This is the outer shell of a toy pony's right foreleg; an inner shell carries the pivot and the drive. Datum: the pivot axis on the plane where the shells meet; x forward, z up. The inner shell's edge is 21 mm wide at the pivot, narrows to about 14 mm above the hoof and is 18 mm wide at the sole. It offers a clear hole for a 2.3 mm tapping screw at (0.7, -11), whose tip comes 4.6 mm past the plane, and a socket 2.62 mm wide and 3.3 mm deep at (6.6, -33). The leg swings 13 degrees each way, and the floor is 42.5 mm below the pivot. A child may push the hoof forward or back with 20 N. No fastener may show outside. We need 100,000 a year.

The outside has to look like a leg and show no screw, so this shell gets the blind holding features and the screw comes from the other side. It is ABS, moulded with the draw square to the joint and a 1.4 mm wall; a solid leg would sink at the surface.

The screw's boss has a hole 5.2 mm deep. That takes the 4.6 mm of screw and still leaves over 1 mm of skin, because the leg bulges about 6.6 mm there.

One screw would let the shell turn, so a 2.4 mm peg stands 2.8 mm out, 22 mm lower and just above the hoof. If the whole push lands on this shell, the peg sees 20 x 28 / 22 = 25 N, or 5.6 MPa in shear.

The hoof stands 0.4 to 1 mm proud as moulded relief, which gives a clean edge for colour. At its lowest in the swing it is still 1.5 mm off the floor.

CAD program (CadQuery, mm):

```python
"""Foreleg outer right."""

import cadquery as cq
from math import copysign, cos, dist, pi, radians, sin, sqrt, tan

RIB_DRAFT, SKIN_DRAFT = 0.6, 2
PILOT, BOSS = 1.95, 4.6   # PILOT: the screw's hole, which is straight in this shell
PEG = 2.4
LEAD_IN = 0.3
LEG_WALL = 1.4
# x, z of one foot, x, z of the other, height, fullness
LEG_ROWS = [(10.5, 0, -10.5, 0, 6.2, 2.4), (10.4, -7, -9.4, -7, 6.5, 2.4), (10.2, -15, -7.2, -15, 6.8, 2.3), (10.6, -23, -4.8, -23.5, 7, 2.2),
            (11.8, -29, -2.8, -30, 7, 2.2), (14.2, -33.8, 0, -34.9, 7, 2.2), (15.8, -37.8, 0, -39.4, 7.6, 2.2)]
HOOF_ROWS = [(14.6, -33.4, -0.8, -34.5, 7.4, 2.2), (15.8, -35.8, -1, -37.3, 8, 2.2), (17, -38.1, -0.8, -39.9, 8.4, 2.2)]
LEG_SCREW, LEG_PEG = (0.7, -11), (6.6, -33)


def post(at, d):
    """A round post from y = 8 to the plane y = 0, d across at its root, narrowing by its draft."""
    return cq.Solid.makeCone(d / 2, d / 2 - 8 * tan(radians(RIB_DRAFT)), 8, cq.Vector(at[0], 8, at[1]), cq.Vector(0, -1, 0))


def along(rows, count):
    """Rows at even steps on curves that pass through the given ones and never overshoot them."""
    steps = [max(dist(a[:2], b[:2]), dist(a[2:4], b[2:4]), abs(a[4] - b[4])) for a, b in zip(rows, rows[1:])]
    rates = [[(v - u) / h for u, v in zip(a, b)] for a, b, h in zip(rows, rows[1:], steps)]
    slopes = [rates[0], *([2 * p * q / (p + q) if p * q > 0 else 0 for p, q in zip(a, b)] for a, b in zip(rates, rates[1:])), rates[-1]]
    out = []
    for i in range(count):
        s, k = i * sum(steps) / (count - 1), 0
        while k < len(steps) - 1 and s > steps[k]:
            s, k = s - steps[k], k + 1
        t, h = s / steps[k], steps[k]
        out.append([(1 + 2 * t) * (1 - t) ** 2 * a + t * (1 - t) ** 2 * h * p + t * t * (3 - 2 * t) * b + t * t * (t - 1) * h * q
                    for a, b, p, q in zip(rows[k], rows[k + 1], slopes[k], slopes[k + 1])])
    return out


def arch(xa, za, xb, zb, high, full, spans=12):
    """Even steps on an arch from a to b over the plane y = 0. full: 2 is an ellipse, 4 nearly square."""
    a, b = cq.Vector(xa, 0, za), cq.Vector(xb, 0, zb)
    mid, half = (a + b) * 0.5, (a - b) * 0.5
    fine = [mid + half * copysign(abs(cos(t)) ** (2 / full), cos(t)) + cq.Vector(0, high * round(sin(t), 9) ** (2 / full), 0)
            for t in (pi * k / 120 for k in range(121))]
    run = [0]
    for p, q in zip(fine, fine[1:]):
        run.append(run[-1] + (q - p).Length)
    points = [a]
    for k in range(1, spans):
        s = run[-1] * k / spans
        i = max(n for n, r in enumerate(run) if r <= s)
        points.append(fine[i] + (fine[i + 1] - fine[i]) * ((s - run[i]) / (run[i + 1] - run[i])))
    return [*points, b]


def closing(row, inner, depth):
    """Rows that round a body off over depth beyond its last row."""
    if not depth:
        return []
    a, b = cq.Vector(*row[:2]), cq.Vector(*row[2:4])
    mid, out = (a + b) * 0.5, cq.Vector(a.y - b.y, b.x - a.x).normalized()
    out = out * copysign(depth, out.dot(mid - (cq.Vector(*inner[:2]) + cq.Vector(*inner[2:4])) * 0.5))
    rows = []
    for f in (0.92, 0.78, 0.6, 0.4, 0.16):
        p, q = (mid + (foot - mid) * f + out * sqrt(1 - f * f) for foot in (a, b))
        rows.append((p.x, p.y, q.x, q.y, row[4] * f, 2 + (row[5] - 2) * f))
    return rows


def sculpt(rows, top=0.0, wall=0.0, count=24):
    """A sculpted half body on the plane y = 0, with draft all round, lofted through arches: (x, z of one foot, x, z of the other,
    height, fullness). top: how deeply the first end is rounded off. With wall: the room inside it, which reaches just past the plane."""
    rows = closing(rows[0], rows[1], top)[::-1] + list(rows)
    grid, wires = [arch(*row) for row in along(rows, count)], []
    lean, last = tan(radians(SKIN_DRAFT)), count - 1
    turn = copysign(1, (grid[1][6] - grid[0][6]).cross(grid[0][7] - grid[0][5]).y)
    for i, line in enumerate(grid):
        before, after, points = grid[max(i - 1, 0)], grid[min(i + 1, last)], []
        axis = (line[-1] - line[0]).cross(cq.Vector(0, 1, 0)).normalized()
        axis = axis * (copysign(1, axis.dot(after[6] - before[6])) * (1 if i else -1))
        for j, p in enumerate(line):
            across = line[j + 1] - line[j - 1] if 0 < j < 12 else cq.Vector(0, 1 if j == 0 else -1, 0)
            normal = (after[j] - before[j]).cross(across).normalized() * turn
            q = p - normal * wall - cq.Vector(normal.x, 0, normal.z) * (p.y * lean)
            points.append(q - axis * (axis.dot(q - line[0]) + wall + q.y * lean) if i in (0, last) else q)
        feet = [points[k] - (points[k + step] - points[k]) * max(1, 0.6 / points[k + step].y) for k, step in ((0, 1), (12, -1))]
        wires.append(cq.Wire.assembleEdges([
            cq.Edge.makeSpline([feet[0], *points, feet[1]], parameters=list(range(15))),
            cq.Edge.makeLine(feet[1], feet[0]),
        ]))
    below = cq.Workplane("XZ", origin=(0, -0.2 if wall > 0 else 0, 0)).rect(600, 600).extrude(50)
    return cq.Workplane(obj=cq.Solid.makeLoft(wires)).cut(below)


top = LEG_ROWS[0][0]
room = (
    sculpt(LEG_ROWS, top, LEG_WALL, 26)
    .cut(post(LEG_SCREW, BOSS + 0.2))
    .cut(post(LEG_PEG, 3.8))
)

pilot = cq.Workplane("XZ", origin=(0, -1, 0)).center(*LEG_SCREW).circle(PILOT / 2).extrude(-6.2)

# a peg with a lead-in at its end
peg = (
    cq.Workplane("XZ", origin=(0, 1, 0))
    .center(*LEG_PEG)
    .circle(PEG / 2)
    .extrude(3.8)
    .faces("<Y")
    .chamfer(LEAD_IN)
)

shell = (
    sculpt(LEG_ROWS, top, count=26)
    .union(sculpt(HOOF_ROWS, count=5))
    .cut(room)
    .cut(pilot)
    .union(peg)
)

result = shell.mirror("XZ")
```
